We need 400,000 motor pinions a year for a toy quadcopter's rotor drives, each running at up to 37,000 rpm with a peak torque of 1.05 mN m. Measured up from the motor's face, the shaft is 1 mm across and 4.7 mm long, with six ribs 0.03 mm high from 1.5 to 3.9 mm, and a 3 mm boss stands 0.5 mm high at its foot. The acetal gear has 78 teeth of module 0.3, 20 degrees and profile shift -0.4, already thinned for backlash, and lies 13.35 mm away from 1.2 to 3.2 mm; the motor comes up from below through a 5.2 mm hole with the pinion on it and must find the mesh blind.

The centres leave 2 x 13.35 / 0.3 - 78 = 11 teeth. So few would be undercut, which a profile shift of +0.4 prevents; it also leaves 0.86 mm of wall between tooth root and bore. The outside is 4.14 mm, so it passes the 5.2 mm hole.

The tooth force is 1.05 / 1.65 = 0.64 N, light enough for plastic. I mould it in PA6, because nylon on acetal wears less than acetal on acetal.

It is 3.8 mm long, from 0.9 mm above the motor's face to the shaft's end. That clears the boss and covers the gear with 0.3 mm to spare below. The upper tooth ends are bevelled by 0.7 mm at their tips, so that they turn the free gear into mesh as the motor rises. Full teeth still reach 0.8 mm above the gear.

The bore is 0.98 mm, a light press on the shaft into which the ribs bite. A bevel at its lower end starts it straight.

The part in FreeCAD (millimetres):

```python
"""Pinion. Its lower end is at z = 0, which lies 0.9 mm above the motor's face."""

import math
import FreeCAD as App
import Part
from FreeCAD import Vector

MODULE, PRESSURE_ANGLE = 0.3, 20
PINION_TEETH = 11
PROFILE_SHIFT = 0.4
DEDENDUM = 1.4
PINION_LEAD_IN = 0.7
PINION_FACE = 3.8
PINION_BORE = 0.98


def polygon(points):
    return Part.Face(Part.makePolygon(points + points[:1]))


def turned(profile):
    """(radius, z) points turned about z."""
    return polygon([Vector(r, 0, z) for r, z in profile]).revolve(Vector(0, 0, 0), Vector(0, 0, 1), 360)


def gear_outline(teeth, shift, backlash):
    """Involute teeth, the first on +x."""
    alpha = math.radians(PRESSURE_ANGLE)
    pitch = MODULE * teeth / 2
    base, tip, root = pitch * math.cos(alpha), pitch + MODULE * (1 + shift), pitch - MODULE * (DEDENDUM - shift)
    thick = MODULE * (math.pi / 2 + 2 * shift * math.tan(alpha)) - backlash
    involute = lambda a: math.tan(a) - a
    half = lambda r: thick / (2 * pitch) + involute(alpha) - involute(math.acos(min(base / r, 1)))
    at = lambda r, a: Vector(r * math.cos(a), r * math.sin(a), 0)
    low = max(base, root)
    radii, edges = (low, (low + tip) / 2, tip), []
    for k in range(teeth):
        a, b = 2 * math.pi * k / teeth, 2 * math.pi * (k + 1) / teeth
        rising = [at(r, a - half(r)) for r in radii]
        falling = [at(r, a + half(r)) for r in reversed(radii)]
        edges.append(Part.Arc(*rising).toShape())
        edges.append(Part.LineSegment(rising[-1], falling[0]).toShape())
        edges.append(Part.Arc(*falling).toShape())
        gap = falling[-1], at(low, b - half(low))
        if low > root:
            edges.append(Part.Arc(gap[0], at(root, (a + b) / 2), gap[1]).toShape())
        else:
            edges.append(Part.LineSegment(*gap).toShape())
    return Part.Face(Part.Wire(edges))


def tooth_bevel(teeth, shift, z, depth):
    """What is taken off the ends of the teeth at height z: nothing at their roots, and depth at their tips."""
    root, whole = MODULE * (teeth / 2 + shift - DEDENDUM), MODULE * (1 + DEDENDUM)
    return turned([(root + 0.1, z), (root + 2 * whole - 0.1, z), (root + 2 * whole - 0.1, z + 2 * depth)])


r = PINION_BORE / 2
pinion = gear_outline(PINION_TEETH, PROFILE_SHIFT, 0).extrude(Vector(0, 0, PINION_FACE))
pinion = pinion.cut(tooth_bevel(PINION_TEETH, PROFILE_SHIFT, PINION_FACE, -PINION_LEAD_IN))
pinion = pinion.cut(turned([(0, 0), (r + 0.25, 0), (r, 0.3), (r, PINION_FACE), (0, PINION_FACE)]))

result = pinion
Part.show(result)
```
